Customers bolt their grippers to this piece at the end of a 70 kg robot. The tool side has to be ISO 9409-1-100-6-M8: 125 h8 outside, a 63 H7 recess, six M8 threads and one 8 H7 pin hole on a 100 mm circle.

Behind it is the last reducer. Its turning output is 95.9 mm across, with twelve M6 threads, 11 mm deep, on a 79 mm circle from 15° on, and a 6 mm pin at 0° and 23 mm radius, which stands 7 mm out. The tool face must lie 14 mm ahead of that output's face. The reducer's standing case surrounds the output, 3 mm further back.

Expect 400 N m about the axis at peak and 180 N m of tilt from the load at rest. Tools get changed often, coolant splashes, and the fits have to stay bare. Yearly need: 1,200.

The standard fixes the front, so my choices are the back, the screws and the metal. The fits can't be painted and would rust in coolant, so I take stainless 420 and turn it from bar, then drill it on the mill.

The disc is 16 mm thick. Its back has a 96 H7 recess, 2 mm deep, that centres on the reducer's output; this puts the tool face 14 mm ahead and leaves 1 mm to the standing case.

All twelve M6 threads are used. At about 9 kN a screw and a friction of 0.15, they hold 12 × 9,000 × 0.15 × 0.0395 = 640 N m against the 400 N m peak. The heads lie in counterbores 7 mm deep, 1 mm below the tool face, with 7 mm of steel under them. An M6×16 then has 9 mm in thread.

The M8 holes go right through, and that leaves a hazard: a tool screw that is too long meets the reducer's output 14 mm below the tool face, before it clamps the tool, and the standing case at 17 mm, where it can jam the axis. So I limit tool screws to 13 mm in the flange, 1 mm short of the output. The limit stands on the flange's drawing and goes into the robot's manual, since nothing in the flange itself stops a longer screw. A hole in the recess's floor takes the reducer's pin, so the flange goes on at one angle only.

CAD program (CadQuery, mm):

```python
"""Tool flange. z = 0 is the back of its rim; the reducer's output face lies at z = 2, and the tool face at z = 16."""

import cadquery as cq

LEAD_IN = 0.5
J6_DOWEL = [(23, 0)]
DOWEL_D = 6

# ISO 9409-1-100-6-M8
TOOL_FLANGE = [
    (62.5 - LEAD_IN, 0),
    (62.5, LEAD_IN),
    (62.5, 16 - LEAD_IN),
    (62.5 - LEAD_IN, 16),
    (31.5 + LEAD_IN, 16),
    (31.5, 16 - LEAD_IN),
    (31.5, 10),
    (15 + LEAD_IN, 10),
    (15, 10 - LEAD_IN),
    (15, 2 + LEAD_IN),
    (15 + LEAD_IN, 2),
    (48, 2),
    (48, LEAD_IN),
    (48 + LEAD_IN, 0),
]

piece = cq.Workplane("XZ").polyline(TOOL_FLANGE).close().revolve(360, (0, 0, 0), (0, 1, 0))

# J6 carrier screws
piece = (
    piece.faces(">Z").workplane(origin=(0, 0, 16))
    .polarArray(79 / 2, 15, 360, 12)
    .cboreHole(6.6, 11, 7)
)

# On the drawing and in the manual: tool screws go at most 13 into the flange, as the reducer's output lies 14 below the tool face
piece = (
    piece.faces(">Z").workplane(origin=(0, 0, 16))
    .polarArray(100 / 2, 30, 360, 6)
    .hole(8)
)

# Dowel holes for the tool and for the reducer
piece = (
    piece.faces(">Z").workplane(origin=(0, 0, 16))
    .pushPoints([(100 / 2, 0)])
    .hole(8, 8.5)
    .faces(">Z").workplane(origin=(0, 0, 16))
    .pushPoints(J6_DOWEL)
    .hole(DOWEL_D + 0.03)
)

result = piece
```
